An underwater vehicle's gripper has two jaws that swing on one shared 6 mm pin. Design one that serves on both sides.

- The shared pin sits in a fork with an 8.2 mm gap, and moves 15 mm along the arm's axis.
- To each side, 15 mm from the axis, a fixed pin carries a loose block, 8 mm square with 2 mm corner radii, that guides the jaw's heel. The jaws are closed when all three pins are in line, and open when the shared pin is 15 mm ahead.
- The heels move in a slot 8.3 mm wide that ends 10.5 mm behind the fixed pins.
- With the jaws closed, each fixed pin pushes with 475 N, or 850 N at peak.
- At the tips: at least 60 N closed, and at least 100 mm open.
- Wet, round and slippery objects; salt water. 200 a year.

The pins swing each jaw by 45°. An opening of 100 mm then needs at least 71 mm of length, and 60 N at the tips allows at most 475 x 15 / 60 = 119 mm. I take 95 mm: the bites' ends open to 124 mm, and pressing at 92 mm gives 77 N.

The outline is cut by laser from 10 mm 6061 plate, then faced to 8 mm, because plate thickness varies. Round the eye I mill the jaw down to 3.9 mm, so two of them overlap in the fork's gap. One turned over is the other hand, so a single part serves both sides.

The heel's slot is 8.1 mm wide and 15.2 mm long, since the block slides 6.2 mm as the jaw swings. The heel's 7.5 mm radius stays clear of the slot's end.

The bite is hollow, to enclose round work, and seven low teeth keep it from sliding. Four holes, from 12 down to 4 mm, follow the blade toward the tip.

CAD program (build123d, mm):

```python
"""Jaw. About its knuckle, closed: x outward, y ahead. The two jaws are alike, one turned over."""

import math
from build123d import *

HEEL_X = 15
JAW_OPEN = 45
JAW_T, JAW_LAP, JAW_LAP_R, KNUCKLE_R, KNUCKLE_PIN = 8, 3.9, 11, 7.5, 6
HEEL_END = HEEL_X / math.cos(math.radians(JAW_OPEN))
SHOE = 8
SHOE_R = 2
JAW_EYE, HEEL_SLOT = KNUCKLE_PIN + 0.03, (HEEL_END - HEEL_X + SHOE + 1, SHOE + 0.1)
JAW_BACK = [(29.5, 38), (5, 96)]  # outer arc; closed jaw, across and ahead of the knuckle
JAW_TIP = [(0, 95), (0, 88)]
JAW_BITE = [(11.5, 52), (7, 13)]  # inner arc
TEETH, TOOTH_H, TOOTH_FIRST, TOOTH_PITCH = 7, 2.5, 16, 8.5  # along the bite, from the tip
JAW_HOLES = [(19, 22, 12), (20.5, 39, 10), (18.5, 55, 8), (9.5, 80, 4)]
UP = (Align.CENTER, Align.CENTER, Align.MIN)
CUT = Mode.SUBTRACT


def holes(points, d):
    with Locations(*points):
        Circle(d / 2, mode=CUT)


def facing(at, way, x_dir=None):
    """A place whose z points along way."""
    return Location(Plane(at, x_dir, way) if x_dir else Plane(at, z_dir=way))


def drilled(at, way, d, depth):
    with Locations(facing(at, way)):
        Cylinder(d / 2, depth, align=UP, mode=CUT)


heel = (HEEL_END + KNUCKLE_R, 0)
with BuildPart() as jaw:
    with BuildSketch() as shape:
        with BuildLine():
            ThreePointArc((0, KNUCKLE_R), (-KNUCKLE_R, 0), (0, -KNUCKLE_R))
            Line((0, -KNUCKLE_R), (HEEL_END, -KNUCKLE_R))
            TangentArc((HEEL_END, -KNUCKLE_R), heel, tangent=(1, 0))
            ThreePointArc(heel, *JAW_BACK)
            Polyline(JAW_BACK[1], *JAW_TIP)
            bite = ThreePointArc(JAW_TIP[1], *JAW_BITE)
            TangentArc((0, KNUCKLE_R), JAW_BITE[1], tangent=(1, 0))
        make_face()
        fillet([shape.vertices().sort_by_distance((*p, 0))[0] for p in (JAW_BACK[1], JAW_TIP[0])], 1.5)
        for along in [(TOOTH_FIRST + k * TOOTH_PITCH) / bite.length for k in range(TEETH)]:
            with Locations(bite @ along):
                RegularPolygon(TOOTH_H, 4, rotation=bite.tangent_angle_at(along))
        Circle(JAW_EYE / 2, mode=CUT)
        with Locations(((HEEL_X + HEEL_END) / 2, 0)):
            RectangleRounded(*HEEL_SLOT, SHOE_R, mode=CUT)
        for x, y, d in JAW_HOLES:
            holes([(x, y)], d)
    extrude(amount=JAW_T / 2, both=True)
    drilled((0, 0, JAW_LAP - JAW_T / 2), (0, 0, 1), 2 * JAW_LAP_R, JAW_T)  # half lap for the other jaw

result = jaw.part
```
